A light cargo box under a drone is framed along all its edges. This is the upright at the back corner that carries the door.
- The box is 296 high outside. At top and bottom two other edge pieces meet this one, all three equal in the corner.
- Inside each corner sits a riveted corner piece. Its holes for 2.4 rivets are 20 from the box's end and 7 from the upright's outer edge, on the back and on the side face.
- The door's hinge leaf, 11 wide, lies on the back face from 0.5 to 11.5 mm inside the edge. It takes 2.4 rivets 7 from the edge, at ±50 and ±128 from mid-height.
- A side board and a door jamb are bonded inside.
- The door weighs 95 g; hard landings reach 20 g.
- Weather outside. Fifty are needed yearly.

Two faces at right angles along a straight edge is what a stock angle gives. I take 6063 angle, 12 x 12 x 1, saw it to 296 and drill it in a jig.

The 12 mm leg backs the whole hinge leaf, which ends 11.5 from the edge. It also leaves 5 mm from each rivet's centre to the leg's free edge, twice the hole. The load is small: 95 g at 20 g is about 19 N over four rivets, so 1 mm of wall will do.

Both ends are mitred across both legs, so that three angles close a corner without overlapping.

The back leg has four 2.5 holes. The outer two, at ±128, serve hinge and corner piece with the same rivet. The side leg has only the two corner holes.

The part in FreeCAD (millimetres):

```python
"""Hinge upright."""

import FreeCAD as App
import Part
from FreeCAD import Vector

RIVET_HOLE = 2.5
BOX_H = 296
EDGE_LEG, EDGE_WALL = 12, 1  # aluminium angle
RIVET_LINE, RIVET_END = 7, 20  # from the box's edge and from its corner
HINGE_RIVET_YS = (RIVET_END - BOX_H / 2, -50, 50, BOX_H / 2 - RIVET_END)
ALONG_Y = Vector(0, 1, 0)
SIDES = (-1, 1)


def box_edge_holes(length, flat=(), upright=()):
    """(x, from the corner, diameter) in the leg that lies along y, and in the one along z."""
    ends = [(s * (length / 2 - RIVET_END), RIVET_LINE, RIVET_HOLE) for s in SIDES]
    return length, [*ends, *flat], [*ends, *upright]


HINGE_EDGE = box_edge_holes(BOX_H, flat=[(y, RIVET_LINE, RIVET_HOLE) for y in HINGE_RIVET_YS[1:-1]])


def angle_section(leg):
    return [(0, 0), (leg, 0), (leg, EDGE_WALL), (EDGE_WALL, EDGE_WALL), (EDGE_WALL, leg), (0, leg)]


def prism(points, along):
    return Part.Face(Part.makePolygon(points + points[:1])).extrude(along)


def box_edge(length, flat, upright):
    """An angle along x, mitred on both legs so that three meet at a corner."""
    edge = prism([Vector(-length / 2, y, z) for y, z in angle_section(EDGE_LEG)], Vector(length, 0, 0))
    cuts = []
    low, high = -1, EDGE_LEG + 1
    for side in SIDES:
        mitre = [
            Vector(side * (length / 2 - y - z), y, z)
            for y, z in [(low, low), (high, low), (high, high), (low, high)]
        ]
        cuts.append(prism(mitre, Vector(side * 3 * EDGE_LEG, 0, 0)))
    for x, across, d in flat:
        cuts.append(Part.makeCylinder(d / 2, 4, Vector(x, across, -2)))
    for x, across, d in upright:
        cuts.append(Part.makeCylinder(d / 2, 4, Vector(x, -2, across), ALONG_Y))
    for tool in cuts:
        edge = edge.cut(tool)
    return edge.removeSplitter()


result = box_edge(*HINGE_EDGE)
Part.show(result)
```
